This piece closes a 1.4 kg table-top robot from below. Datum: table z = 0, body axis x = y = 0, front −y; mm.

- Upper shells: seam at z 65, an oval 85 half wide, 79.5 forward, 71.5 back.
- Frame screws: (±41, −56.5), (±33, −4), z 64. Circuit-board screws: (±52, 12.5), (±33, 55), z 69.
- Wheels: 60 diameter, x ±28 to ±83, axle y −35, z 30. Their legs pass up at x ±22.5 to ±46, 24 long.
- Battery from below: 37.4 × 68 × 18.8, middle y 11, base z 39; its plug is reached from below.
- Battery door: 42 wide, screws (0, −30, 31.2), (0, 58.5, 50.8); brings up to 16 N.
- Sensor window: 36 × 18, middle z 45.2, in front; screws (0, −46.5), (0, −39.5), z 52.8.
- Edge sensors: 8.5 behind the skin, looking out through it at (±13.5, −44, 30), (±48, 40, 40), turned 35° and 40° outward from straight ahead and straight back, 35° down.
- Indoors; 20,000 yearly.

Wheels, battery and edge sensors enter from below or above, so nearly everything can draw vertically. I mould the pan in ABS, with a 2.4 mm wall and one slide at the front for the window opening and a small vent.

The wheel wells and battery bay are pockets rising from below, with walls about 2 mm thick, and up to 2.8 mm along the bay's sides. Each well clears the top of its wheel by about 1.8 mm, which leaves its roof just under the frame at z 64. The bay is 38 × 68.6 mm at its roof, and a 22 × 32 mm hatch there lets a finger reach the plug.

Cored bosses rise from the bowl to the frame, board and window. A thin upstand reaches 3 mm above the seam, behind the upper shells, and lines them up. The rear door bore is the closer one and locates the door; the front one is 1 mm wider, so the door can tip as it lifts. Beside each sensor slot two notched ribs hold the sensor at its 35°.

The part in FreeCAD (millimetres):

```python
"""Belly pan."""

import math
import FreeCAD as App
import Part
from FreeCAD import Vector

DRAFT = 0.6  # ribs, bosses and bores
SKIN_DRAFT = 1.5  # shells, at their parting
WALL = 2.4
RIB = 1.3
ROOT_R = 0.9  # inside corners between walls
SEAM = 0.3  # width of the belly seam
LARGE, SMALL = 2.5, 2.0  # thread-forming screws
VESTIGE = 0.4  # relief that faces a trimmed gate
SHUT_OFF = 3  # draft of an opening's sides, where the mould's halves meet
BODY_ROWS = [(27, 7, 7, 6, 2.3), (27.7, 19, 21.5, 17, 2.45), (29.2, 31, 37.5, 28, 2.65), (32, 43, 52, 37.5, 2.85), (37.2, 56, 64, 47.5, 2.9),
             (45, 68.5, 72.5, 58, 2.9), (54, 78, 77, 66, 2.7), (65, 85, 79.5, 71.5, 2.45), (82, 87.5, 81.5, 73.5, 2.4),
             (100, 87, 80.5, 73.5, 2.4), (116, 85.2, 78.8, 72, 2.4), (132, 81.9, 75.8, 69.4, 2.35), (148, 76.6, 71, 65.2, 2.3),
             (161, 70, 65.2, 60.5, 2.2), (171, 61.8, 58.5, 55.3, 2.1), (178, 52.5, 51, 49.3, 2.05), (182, 43.5, 43.2, 42.7, 2), (184, 33, 33, 33, 2)]
BELLY_SEAM_Z = 65
WHEEL_X, WHEEL_Y, WHEEL_R = 56, -35, 30  # far enough forward to stand on a slope of 11 degrees in any pose
TREAD_HALF = 20.3
TREAD_EDGE_R = 27.5
WHEEL_DOME = 27
LEG_HALF = 12
LEG_BACK = -33.5
LEG_PAD = -10
WELL_DROP, WELL_GAP, WELL_X, WELL_ROOT = 1, 2.8, 21.6, 1.5
WINDOW_Z, WINDOW_W, WINDOW_H, WINDOW_BACK = 45.2, 36, 18, -53
WINDOW_SCREWS = [(0, -46.5), (0, -39.5)]
WINDOW_TONGUE = 1.4
WINDOW_SEAT = WINDOW_Z + WINDOW_H / 2 - WINDOW_TONGUE
WINDOW_SILL = (12, -61.2)  # half width and edge of the blunt sill under it
PINHOLE, PINHOLE_D = (52, -60, 57), 1.8  # a vent; it runs forward from here
PAN_FLAT = 28.2
PACK_W, PACK_L, PACK_H, PACK_Y, PACK_Z = 37.4, 68, 18.8, 11, 39  # two 18650 cells side by side
BAY_ROOF = PACK_Z + PACK_H + 1.5
BAY_HATCH = (-11, 11, 3, 35)  # through it a finger reaches the pack's plug under the controller
DOOR_SCREWS = [(0, -30, 31.2), (0, 58.5, 50.8)]  # where the door seats on the pan
DOOR_BORES = (9.6, 8.6)  # the rear one locates the door; the front one lets it tip as it is lifted
EDGE_CORNERS = [(13.5, -44, 30.4, 145), (48, 40, 39.9, 40)]  # slot in the skin: x, y, z, bearing from +y
EDGE_DIP, EDGE_BACK = 35, 8.5  # the line of sight; the sensor's distance behind the skin
EDGE_SLOT, EDGE_LIP, EDGE_BOARD = (6.4, 4), 2.4, (11, 7, 1)
FOOT_Z = 64
FOOT_SCREWS = [(side * x, y) for side in (-1, 1) for x, y in ((41, -56.5), (33, -4))]
CONTROLLER_Z = 69
CONTROLLER_SCREWS = [(side * x, y) for side in (-1, 1) for x, y in ((52, 12.5), (33, 55))]  # placed so that a driver reaches them straight from above
NECK_Z = 166.5
X, Y, Z = Vector(1, 0, 0), Vector(0, 1, 0), Vector(0, 0, 1)
SIDES = (1, -1)  # the robot's left, its right


def tan(angle):
    return math.tan(math.radians(angle))


def polar(radius, angle):
    return radius * math.cos(math.radians(angle)), radius * math.sin(math.radians(angle))


def block(x0, x1, y0, y1, z0, z1):
    return Part.makeBox(abs(x1 - x0), abs(y1 - y0), abs(z1 - z0), Vector(min(x0, x1), min(y0, y1), min(z0, z1)))


def rod(at, way, d, length, draft=0.0):
    """A round post or bore, d across where it starts, that widens by its draft."""
    if draft:
        return Part.makeCone(d / 2, d / 2 + length * tan(draft), length, Vector(*at), way)
    return Part.makeCylinder(d / 2, length, Vector(*at), way)


def rib(x0, x1, y0, y1, z, length, draft=DRAFT):
    """A rib or pocket that starts as this rectangle at z and widens by its draft, upward or (length < 0) downward."""
    x0, x1 = min(x0, x1), max(x0, x1)
    grow = abs(length) * tan(draft)
    low, high = (grow, 0) if length < 0 else (0, grow)
    wedge = Part.makeWedge(x0 - low, min(z, z + length), -y1 - low, -y1 - high, x0 - high,
                           x1 + low, max(z, z + length), -y0 + low, -y0 + high, x1 + high)
    return wedge.rotated(Vector(0, 0, 0), X, 90)


def pilot(mouth, way, depth, screw=LARGE):
    """The moulded hole for a thread-forming screw."""
    return rod(mouth, way, 0.8 * screw + 0.05, depth, -DRAFT)


def boss(tip, way, length, screw=LARGE):
    """A screw boss from its tip toward its root, cored as deep as its pin can be."""
    return rod(tip, way, 2.2 * screw, length, DRAFT).cut(pilot(tip, way, min(length, 7 * screw), screw))


def arch(half, rise, fullness):
    """Half an oval from (half, 0) over (0, rise) to (-half, 0), whose sides lean in by the draft."""
    lean = tan(SKIN_DRAFT)
    points = []
    for k in range(13):
        c, s = polar(1, 15 * k)
        r = (abs(c) ** fullness + abs(s) ** fullness) ** (-1 / fullness)
        points.append(Vector((half - lean * abs(rise) * r * s) * r * c, rise * r * s, 0))
    step = rise * math.pi / 12
    # a cubic spline with a knot at each point; its inner tangents follow from those at the ends
    tangents = [Vector(-lean * abs(step), step, 0), *(Vector(0, 0, 0) for k in range(11)), Vector(-lean * abs(step), -step, 0)]
    for sweep in range(30):
        for k in range(1, 12):
            tangents[k] = ((points[k + 1] - points[k - 1]) * 3 - tangents[k - 1] - tangents[k + 1]) * 0.25
    poles = [points[0], points[0] + tangents[0] * (1 / 3)]
    for k in range(1, 12):
        poles.append(points[k] * 2 - points[k + 1] + (tangents[k] * 2 + tangents[k + 1]) * (1 / 3))
    poles += [points[12] - tangents[12] * (1 / 3), points[12]]
    curve = Part.BSplineCurve()
    curve.buildFromPolesMultsKnots(poles, [4] + [1] * 11 + [4], [float(k) for k in range(13)], False, 3)
    return curve.toShape()


def oval(wide, front, back, fullness, z):
    return Part.Wire([arch(wide, rise, fullness) for rise in (-front, back)]).translated(Vector(0, 0, z))


def inset(rows, wall):
    """Rows (station, three sizes, ...) moved inward, square to the skin."""
    moved = []
    for k, row in enumerate(rows):
        before, after = rows[max(k - 1, 0)], rows[min(k + 1, len(rows) - 1)]
        slopes = [math.atan2(after[i] - before[i], after[0] - before[0]) for i in (1, 2, 3)]
        moved.append((row[0] + wall * sum(map(math.sin, slopes)) / 3, *(row[i + 1] - wall * math.cos(a) for i, a in enumerate(slopes)), *row[4:]))
    return moved


def body_skin(wall=0.0):
    """The body, less a wall."""
    sections = [oval(wide, front, back, fullness, z) for z, wide, front, back, fullness in inset(BODY_ROWS, wall)]
    return Part.makeLoft(sections, True, False, False, 8)


def edge_place(side, x, y, z, bearing):
    """At an edge sensor's slot: y runs level, out of the body."""
    return App.Placement(Vector(side * x, y, z), App.Rotation(Z, -side * bearing))


EDGES = [edge_place(side, *corner) for corner in EDGE_CORNERS for side in SIDES]
ON_CRADLE = App.Placement(Vector(0, 0, 0), App.Rotation(X, -90 - EDGE_DIP)) * App.Placement(Vector(0, 0, -EDGE_BACK), App.Rotation())  # z is the sensor's line of sight


def wheel_well(side, wall=0.0):
    """The room of one wheel, or that room and its wall."""
    gap, inner = WELL_GAP + wall, WELL_X - WHEEL_X - wall
    top = TREAD_HALF + 1.5 + 0.75 * wall
    profile = [Vector(r + gap, 0, z) for r, z in ((WHEEL_R - 1.2, inner - 2), (WHEEL_R, -6), (TREAD_EDGE_R, top))]
    crown = Part.BSplineCurve()
    crown.interpolate(profile)
    rest = Part.makePolygon([profile[2], Vector(14, 0, WHEEL_DOME + gap), Vector(0, 0, WHEEL_DOME + gap + 2), Vector(0, 0, inner - 2), profile[0]])
    room = Part.Face(Part.Wire([crown.toShape(), *rest.Edges])).revolve(Vector(0, 0, 0), Z, 360).rotated(Vector(0, 0, 0), Z, -90)
    corners = [(-40, inner - 40 * tan(DRAFT)), (40, inner + 40 * tan(DRAFT)), (40, 50), (-40, 50)]
    end = Part.Face(Part.makePolygon([Vector(-50, y, z) for y, z in corners + corners[:1]]))
    room = room.common(end.extrude(X * 100))
    room = room.makeFillet(ROOT_R + wall, min(room.Faces, key=lambda face: face.CenterOfMass.z).Edges)
    # the wheel's axis, z, turns to point out of the body
    turn = App.Rotation(Z, 0 if side > 0 else 180) * App.Rotation(Vector(1, 1, 1), 120)
    return room.transformed(App.Placement(Vector(side * WHEEL_X, WHEEL_Y, WHEEL_R - WELL_DROP), turn).toMatrix())


def battery_bay(wall=0.0):
    wide, long = PACK_W / 2 + 0.3 + 1.4 * wall, PACK_L / 2 + 0.3 + wall
    bay = rib(-wide, wide, PACK_Y - long, PACK_Y + long, BAY_ROOF + wall, -45)
    return bay.makeFillet(ROOT_R + wall, [edge for edge in bay.Edges if edge.BoundBox.ZMax > PACK_Z])


def on_bowl(room):
    """The edges where something stands on the inside of the bowl."""
    skin = [face for face in room.Faces if face.BoundBox.ZMax > NECK_Z]
    return [edge for face in skin for edge in face.Edges if edge.BoundBox.ZMax < NECK_Z]


def edge_slot(place):
    """Open from above, with a floor along the sensor's line of sight."""
    wide, high = EDGE_SLOT
    shaft = rib(-wide / 2, wide / 2, -EDGE_BACK, EDGE_LIP, -high, high + EDGE_BACK, SHUT_OFF)
    floor = block(-9, 9, high / 2, 20, -20, 30).transformed(ON_CRADLE.toMatrix())
    return shaft.cut(floor).transformed(place.toMatrix())


def edge_cradle(place):
    """Two ribs beside the slot; the sensor's board lies in their notch."""
    inner = EDGE_SLOT[0] / 2 + 0.9
    ribs = Part.makeCompound([rib(side * inner, side * (inner + RIB), -10.4, -0.5, 7, -16) for side in SIDES])
    notch = block(-9, 9, -20, EDGE_BOARD[1] / 2, -20, 0).transformed(ON_CRADLE.toMatrix())
    return ribs.cut(notch).transformed(place.toMatrix())


def pinhole():
    return rod(PINHOLE, -Y, PINHOLE_D, 40)


def window_opening(play=0.2):
    """A slot with round ends that runs forward."""
    x, r, y = (WINDOW_W - WINDOW_H) / 2, WINDOW_H / 2 + play, WINDOW_BACK + 3
    low, high = WINDOW_Z - r, WINDOW_Z + r
    edges = [Part.Arc(Vector(-x, y, high), Vector(-x - r, y, WINDOW_Z), Vector(-x, y, low)).toShape(),
             Part.LineSegment(Vector(-x, y, low), Vector(x, y, low)).toShape(),
             Part.Arc(Vector(x, y, low), Vector(x + r, y, WINDOW_Z), Vector(x, y, high)).toShape(),
             Part.LineSegment(Vector(x, y, high), Vector(-x, y, high)).toShape()]
    return Part.Face(Part.Wire(edges)).extrude(Y * -50)


def leg_opening(side):
    return rib(side * (WHEEL_X + LEG_BACK - 0.2), side * (WHEEL_X + LEG_PAD + 0.4), WHEEL_Y - LEG_HALF - 0.3, WHEEL_Y + LEG_HALF + 0.3, FOOT_Z + 1, -10)


rim = BELLY_SEAM_Z - SEAM / 2
room = body_skin(WALL).cut([wheel_well(side, 2) for side in SIDES])
room = room.makeFillet(WELL_ROOT, on_bowl(room))
room = room.cut(battery_bay(2))
room = room.makeFillet(ROOT_R, [edge for edge in on_bowl(room) if PACK_Y <= edge.CenterOfMass.y <= PACK_L])

# bosses and cradles
features = [*(boss((x, y, FOOT_Z), -Z, 36) for x, y in FOOT_SCREWS), *(boss((x, y, CONTROLLER_Z), -Z, 36) for x, y in CONTROLLER_SCREWS),
            *(boss((x, y, WINDOW_SEAT), -Z, 26, SMALL) for x, y in WINDOW_SCREWS), *(edge_cradle(place) for place in EDGES)]
for (x, y, z), d in zip(DOOR_SCREWS, DOOR_BORES):
    # turned so that the seam of its side lies in the wall behind it
    features.append(rod((x, y, z + 2), -Z, d + 3, 14, DRAFT).rotated(Vector(x, y, z), Z, -90))
    features.append(rod((x, y, z + 8), -Z, 2.2 * LARGE, 7, DRAFT))
inside = features[0].multiFuse(features[1:]).common(body_skin(WALL / 2))

pan = body_skin().cut(room).common(block(-100, 100, -100, 100, 0, rim))

# tongue behind the body shells
_, wide, front, back, fullness = next(row for row in BODY_ROWS if row[0] == BELLY_SEAM_Z)


def ring(less, z):
    return oval(wide - less, front - less, back - less, fullness, z)


upstand = Part.makeLoft([ring(WALL + 0.3, rim - 14), ring(WALL + 0.55, rim + 3)], True, True)
upstand = upstand.fuse(Part.Face(ring(WALL / 2, rim)).extrude(Z * -14))
upstand = upstand.cut(Part.makeLoft([ring(WALL + 1.95, rim - 15), ring(WALL + 1.7, rim + 4)], True, True))
upstand = upstand.common(body_skin(WALL / 3))
pan = pan.fuse(upstand).removeSplitter()
pan = pan.cut(block(wide - WALL, wide + 1, -3, 6, rim - VESTIGE, rim))  # under the gates of the body shells
pan = pan.fuse(inside).removeSplitter()
pan = pan.cut([*(wheel_well(side) for side in SIDES), battery_bay(), window_opening()])
pan = pan.cut([*(leg_opening(side) for side in SIDES), block(*BAY_HATCH, BAY_ROOF - 1, BAY_ROOF + 3), pinhole(), *(edge_slot(place) for place in EDGES)])
pan = pan.cut(block(-WINDOW_SILL[0], WINDOW_SILL[0], WINDOW_SILL[1], WINDOW_SILL[1] - 10, PAN_FLAT, WINDOW_Z))
for (x, y, z), d in zip(DOOR_SCREWS, DOOR_BORES):
    pan = pan.cut([rod((x, y, z), -Z, d, 14, DRAFT), pilot((x, y, z - 1), Z, 10)])
pan = pan.cut(block(-100, 100, -100, 100, 0, PAN_FLAT))

result = pan
Part.show(result)
```
